The housing is the body of a right-angle cable head for a hot vacuum gauge. Datum: front face z = 0, gauge toward +z, cable toward +x; mm.
- An insulator seats on the front: 6 mm spigots, 1.8 long, at radius 13.5, 120° and 240°; 2.9 mm screws there and at 28°. A 37 mm plate lies inside at z = -2.
- Through the front pass 4.8 mm sleeves at (9, 0), (3.5, ±3.5), (3.5, -10), a 9 mm tube at (-12, 0) and an 11 mm wide strip at x = 15.
- A lock ring's lip (diameter 37.5 to 45, z 0.2 to 2.2) has two 60° gaps, centred at 108° and 288°. Stop it after +45°, against 5 N m.
- Cable: 8.6 mm, y = 6.5, z = -11, pulled with 100 N. A saddle at x = 29 has three teeth 3.4 apart, screws at y = -2 and 15, and ears at z = -12.5 that mustn't bottom.
- Bushing 11 mm, collar 14 mm at x 37.5 to 39.5.
- Cover at z = -23: 6 mm hook catching at z = -10; screws along x at y ±19.5, z = -19.5.
- 120 °C, V-0.

The housing needs many small features in one shell, so it is moulded in flame-rated polycarbonate with 2 mm walls and 1° draft. The D-shaped outline is 51 mm wide and 78.5 mm long.

A cross-shaped opening in the front passes sleeves, tube and strip. Two pegs, each 15° wide, stand in the ring's 60° gaps and leave 45° of turn. At 5 N m each takes 5,000 / (2 × 20.6) = 121 N over 20 mm², or 6 MPa.

Four 1.2 mm ribs, 3.4 mm apart, cradle the cable so that the saddle's teeth press the jacket between them. The screw bosses end at z = -12, which leaves the ears 0.5 mm to travel. Ribs tie cradle and bosses to a 2 mm bulkhead, which holds the bushing's collar. Its slot is open toward the cover, so the cable is laid in from there.

The hook's window and the cover's screw holes each need a slide. Two notches in the rim let a blade lift the cover.

CAD program (CadQuery, mm):

```python
"""Housing."""

from math import cos, radians, sin, tan
import cadquery as cq

WALL, PLAY = 2, 0.2
DRAFT, FINE_DRAFT = 1, 0.5
CABLE_D = 8.6
PILOT_D = 2.5
CLEAR_D = 3.2
BOSS_D = 6
HEAD_R, HEAD_DEPTH, TAIL_CORNER, TAIL_END = 25.5, 23, 47, 53
BULKHEAD_X = 42
RIBS, RIB_PITCH, RIB_Y, RIB_T = 4, 4, -8, 1.2
CABLE_Y, CABLE_Z = 6.5, -11
BUSH_D = 11
BITE_PITCH = 3.4
TAKE_UP = 0.5
SADDLE_X = 29
SADDLE_Z = -12.5
SADDLE_PITCH = 17
SADDLE_SCREWS = [(SADDLE_X, CABLE_Y + s * SADDLE_PITCH / 2) for s in (1, -1)]
NOTCH_X, NOTCH_W, NOTCH_H = 36, 6, 2.5
HOOK_X = -22.8
HOOK_W = 6
HOOK_L = 13
HOOK_H = 3
COVER_SCREW_Y = 19.5
COVER_SCREW_Z = -19.5
COVER_SCREWS = [(s * COVER_SCREW_Y, COVER_SCREW_Z) for s in (1, -1)]
OPENING_ALONG, OPENING_ACROSS = (34, 12), (6.6, 27)
ROW_X = 3.5
FLANGE_Z = 2.4
NECK_D = 37
FACE_SCREW_R = 13.5
FACE_SCREW_AT = (120, -120, 28)
RING_AT, LOCK_TURN = 108, 45
RING_BORE = 45
GAP_ARC = 60  # the lip's gaps take the stop pegs


def lean(height, angle=FINE_DRAFT):
    return height * tan(radians(angle))


def polar(radius, angle):
    return radius * cos(radians(angle)), radius * sin(radians(angle))


FACE_SCREWS = [polar(FACE_SCREW_R, at) for at in FACE_SCREW_AT]
SPIGOTS = FACE_SCREWS[:2]


def sector(inner, outer, arc, at=0):
    """A sector of a ring, centred on the angle at."""
    start, end = at - arc / 2, at + arc / 2
    return (
        cq.Workplane("XY")
        .moveTo(*polar(inner, start))
        .lineTo(*polar(outer, start))
        .threePointArc(polar(outer, at), polar(outer, end))
        .lineTo(*polar(inner, end))
        .threePointArc(polar(inner, at), polar(inner, start))
        .close()
    )


def head_outline(inset=0):
    """The head's D shape; with an inset, what lies behind the bulkhead."""
    r, corner = HEAD_R - inset, BULKHEAD_X - inset if inset else TAIL_CORNER
    sketch = cq.Sketch().arc((0, r), (-r, 0), (0, -r)).segment((0, -r), (corner, -r))
    if inset:
        sketch = sketch.segment((corner, -r), (corner, r))
    else:
        sketch = sketch.arc((corner, -r), (TAIL_END, 0), (corner, r))
    return sketch.segment((corner, r), (0, r)).assemble().vertices(">X").fillet(1)


def cable_slot():
    """The U in the bulkhead, in y and z."""
    r, deep = BUSH_D / 2, HEAD_DEPTH + CABLE_Z
    return (
        cq.Workplane("YZ", origin=(BULKHEAD_X - WALL / 2, CABLE_Y, CABLE_Z))
        .moveTo(-r, 0)
        .threePointArc((0, r), (r, 0))
        .lineTo(r + lean(deep, 3), -deep)
        .lineTo(-r - lean(deep, 3), -deep)
        .close()
    )


def housing_room():
    """Wiring room, mouth, the cable slot between them, and a pry notch in each side of the rim."""
    wiring = (
        cq.Workplane("XY", origin=(0, 0, -HEAD_DEPTH))
        .placeSketch(head_outline(WALL))
        .extrude(HEAD_DEPTH - WALL, taper=DRAFT)
        .faces(">Z").edges().fillet(0.5)
    )
    mouth = (
        cq.Workplane("XY", origin=(BULKHEAD_X + 8, 0, -HEAD_DEPTH))
        .rect(16, 2 * (HEAD_R - WALL))
        .extrude(HEAD_DEPTH - WALL, taper=DRAFT)
        .faces(">Z").edges().fillet(0.5)
    )
    notches = (
        cq.Workplane("XY", origin=(NOTCH_X, 0, -HEAD_DEPTH))
        .rect(NOTCH_W, 2 * (HEAD_R + 1))
        .extrude(NOTCH_H, taper=3)
    )
    return wiring.union(cable_slot().extrude(WALL, both=True)).union(mouth).union(notches)


def hook_window(reach=HEAD_R + 1):
    depth = reach + HOOK_X
    return (
        cq.Workplane("YZ", origin=(-reach, 0, HOOK_L + HOOK_H / 2 - HEAD_DEPTH))
        .rect(HOOK_W + 2 * PLAY + 2 * lean(depth), HOOK_H + 2 * PLAY + 2 * lean(depth))
        .extrude(depth, taper=FINE_DRAFT)
    )


def cover_screw_holes(reach=TAIL_END):
    seat = cq.Workplane("YZ", origin=(BULKHEAD_X - PLAY, 0, 0)).pushPoints(COVER_SCREWS)
    shanks = seat.circle(CLEAR_D / 2).extrude(-WALL, combine=False)
    heads = seat.circle(BOSS_D / 2).extrude(reach - BULKHEAD_X, combine=False)
    return shanks.union(heads)


housing = (
    cq.Workplane("XY", origin=(0, 0, -HEAD_DEPTH))
    .placeSketch(head_outline())
    .extrude(HEAD_DEPTH, taper=DRAFT)
    .faces(">Z").edges().fillet(0.6)
    .cut(housing_room())
)

# The cover hooks into the round end and is screwed through the bulkhead
housing = housing.cut(hook_window()).cut(cover_screw_holes())

# Ribs in the mouth
ribs = (
    cq.Workplane("XY", origin=(BULKHEAD_X + 1, RIB_Y, -WALL))
    .rarray(1, RIB_PITCH, 1, RIBS)
    .rect(2 * WALL, RIB_T + lean(HEAD_DEPTH))
    .extrude(-(HEAD_DEPTH - WALL - 1), taper=FINE_DRAFT)
)
housing = housing.union(ribs)

# Cable cradle and its screw bosses, tied to the bulkhead
bites = (
    cq.Workplane("XY", origin=(SADDLE_X, CABLE_Y, -WALL))
    .rarray(BITE_PITCH, 1, 4, 1)
    .rect(RIB_T, SADDLE_PITCH + RIB_T)
    .extrude(CABLE_Z + WALL + 1, taper=FINE_DRAFT)
)
tie_start, tie_end = SADDLE_X - 1.5 * BITE_PITCH, BULKHEAD_X - WALL / 2
ties = (
    cq.Workplane("XY", origin=((tie_start + tie_end) / 2, CABLE_Y, -WALL))
    .rarray(1, SADDLE_PITCH, 1, 2)
    .rect(tie_end - tie_start, RIB_T)
    .extrude(CABLE_Z + WALL + 1, taper=FINE_DRAFT)
)
cable = (
    cq.Workplane("YZ", origin=(SADDLE_X, CABLE_Y, CABLE_Z))
    .circle(CABLE_D / 2)
    .extrude(2 * BITE_PITCH, both=True)
)
bosses = (
    cq.Workplane("XY", origin=(0, 0, -WALL))
    .pushPoints(SADDLE_SCREWS)
    .circle(BOSS_D / 2 + PLAY)
    .extrude(SADDLE_Z + TAKE_UP + WALL, taper=FINE_DRAFT)
)
pilots = (
    cq.Workplane("XY", origin=(0, 0, SADDLE_Z + TAKE_UP))
    .pushPoints(SADDLE_SCREWS)
    .circle(PILOT_D / 2)
    .extrude(-SADDLE_Z - TAKE_UP - WALL, taper=FINE_DRAFT)
)
housing = housing.union(bites).union(ties).cut(cable).union(bosses).cut(pilots)

# Opening for the contacts, and holes for the insulator's screws and spigots
opening = (
    cq.Workplane("XY")
    .rect(*OPENING_ALONG)
    .extrude(-WALL)
    .union(cq.Workplane("XY", origin=(ROW_X, 0, 0)).rect(*OPENING_ACROSS).extrude(-WALL))
    .edges("|Z").fillet(1.5)
)
screw_holes = cq.Workplane("XY").pushPoints(FACE_SCREWS).circle(CLEAR_D / 2).extrude(-WALL)
spigot_holes = cq.Workplane("XY").pushPoints(SPIGOTS).circle((BOSS_D + PLAY) / 2).extrude(-WALL)
housing = housing.cut(opening).cut(screw_holes).cut(spigot_holes)

# Stop pegs of the lock ring
peg = sector(
    NECK_D / 2 + PLAY, RING_BORE / 2, GAP_ARC - LOCK_TURN, RING_AT + LOCK_TURN / 2
).extrude(FLANGE_Z - PLAY, taper=DRAFT)
housing = housing.union(peg).union(peg.rotate((0, 0, 0), (0, 0, 1), 180))

result = housing
```
